A small shaft that carries the drive of a robot's tool flange across the wrist's bend axis. z runs outward along it, from the middle of the fork.

- Mitre gear: 8 mm bore, keyed, its back and shim against the inner bearing at z = 67.5; it reaches in to about z = 56.
- Two ball bearings 8 x 22 x 7, from z = 67.5 and from z = 75, with a 0.5 mm shim between.
- Lip seal for a 10 mm shaft, from z = 82.5 to 85.5. Grease inside, a dry belt outside.
- Belt pulley: 8 mm bore, keyed, z = 86 to 104.7; belt's middle at 92.4.
- Torque 0.64 N m at peak, belt load about 100 N with its tension, 7,350 rpm.
- Gear and pulley must slide on by hand.
- Make 600 a year.

Everything on this shaft has an 8 mm bore except the seal, so the seal's track becomes the one shoulder. It is a 10 mm collar from z = 82 to 86. Bearings, shims and mitre gear go on from one end and stop against it; the pulley goes on from the other.

The belt pulls 14 mm outside the outer bearing's middle. That bends the shaft with 100 × 0.014 = 1.4 N m, or about 28 MPa at 8 mm, and the torque adds little. Strength is easy, so fits and wear decide. I turn it from 42CrMo4 bar sold at 30 HRC, which needs no hardening afterwards and so doesn't warp.

The bearing seats are ground to 8.005 mm for a light press, and the ends to 7.98 mm so that gear and pulley slide. The collar is ground too, as the lip runs on it at π × 0.010 × 7,350 / 60 = 3.8 m/s. Seal makers usually advise 45 HRC or more under a lip, so its wear is to be tested. The seal goes on from the pulley's end, lip first, and needs a lead-in from about 8.5 mm. A 0.3 mm chamfer would only go down to 9.4 mm, and the lip could catch there and fold, so the collar's last 1.3 mm is a 30 degree cone that starts at 8.5 mm. The lip runs at about z = 83.6, and the full 10 mm reaches to z = 84.7. The cone leaves a step of only 0.25 mm for the pulley, which is therefore set flush with the shaft's end and held by its set screw; its key is fitted after the seal. Two milled seats take 2 mm keys, 8 mm long.

The part in OpenSCAD (millimetres):

```openscad
// Cross shaft.

$fn = 96;

SLIP = 0.04;  // half of it comes off the diameter of the shaft's ends
KEY = [2, 1.2, 8];  // width, seat depth and length of the shaft's DIN 6885 key
CROSS_SEAL = [10, 17, 3];
SMALL_BEARING = [8, 16, 5];
CROSS_BEARING = [8, 22, 7];

MOTOR_Y = 74;
J6_MODULE = 1;
J6_PINION_TEETH = 30;
J6_GEAR_TEETH = 70;
PINION_Y = J6_MODULE * (J6_PINION_TEETH + J6_GEAR_TEETH) / 2;
MITRE_BACK = 17.5;
SMALL_SHAFT = SMALL_BEARING[0];
SHIM_T = 0.5;
MITRE_KEY_Z = 4.8;

// ground: k5 under a bearing, and a slip fit under a gear or pulley
SMALL_TIGHT = SMALL_SHAFT + 0.005;
SMALL_FREE = SMALL_SHAFT - SLIP / 2;

CROSS_BEARINGS = [PINION_Y + MITRE_BACK, PINION_Y + MITRE_BACK + CROSS_BEARING[2] + SHIM_T];
CROSS_SHOULDER = CROSS_BEARINGS[1] + CROSS_BEARING[2];
PULLEY_HUB = 6;
PULLEY_L = 18.7;
PULLEY_GAP = 6;
BELT_RISE = (PULLEY_HUB + PULLEY_L) / 2;
DRIVEN_PULLEY_Y = MOTOR_Y + PULLEY_GAP + 2 * BELT_RISE;
CROSS_NOSE = PINION_Y + 8;
CROSS_COLLAR_END = DRIVEN_PULLEY_Y - PULLEY_L;

// small end and length of the collar's 30 degree lead-in for the seal's lip
LIP_LEAD_D = 8.5;
LIP_LEAD_L = 1.3;

CROSS_SHAFT_OUT = [
    [SMALL_FREE - 1, CROSS_NOSE],
    [SMALL_FREE, CROSS_NOSE + 0.5],
    [SMALL_FREE, CROSS_BEARINGS[0]],
    [SMALL_TIGHT, CROSS_BEARINGS[0] + 0.5],
    [SMALL_TIGHT, CROSS_SHOULDER],
    [CROSS_SEAL[0], CROSS_SHOULDER],
    [CROSS_SEAL[0], CROSS_COLLAR_END - LIP_LEAD_L],
    [LIP_LEAD_D, CROSS_COLLAR_END],
    [SMALL_FREE, CROSS_COLLAR_END],
    [SMALL_FREE, DRIVEN_PULLEY_Y - 0.5],
    [SMALL_FREE - 1, DRIVEN_PULLEY_Y]
];
CROSS_KEY_SEATS = [CROSS_BEARINGS[0] - MITRE_KEY_Z, DRIVEN_PULLEY_Y - 5.5];

// Revolves (diameter, z) points, with z rising.
module lathe_work(outside) {
    rotate_extrude()
        polygon(concat(
            [for (p = outside) [p[0] / 2, p[1]]],
            [[0, outside[len(outside) - 1][1]], [0, outside[0][1]]]
        ));
}

module make_key() {
    width = KEY[0];
    length = KEY[2];
    linear_extrude(width)
        hull()
            for (side = [-1, 1])
                translate([side * (length - width) / 2, 0])
                    circle(d = width);
}

// A key in its seat on +X, with its middle at z.
module key_seat(z) {
    translate([SMALL_SHAFT / 2 - KEY[1], 0, z])
        rotate([0, 90, 0])
            make_key();
}

difference() {
    lathe_work(CROSS_SHAFT_OUT);
    for (z = CROSS_KEY_SEATS)
        key_seat(z);
}
```
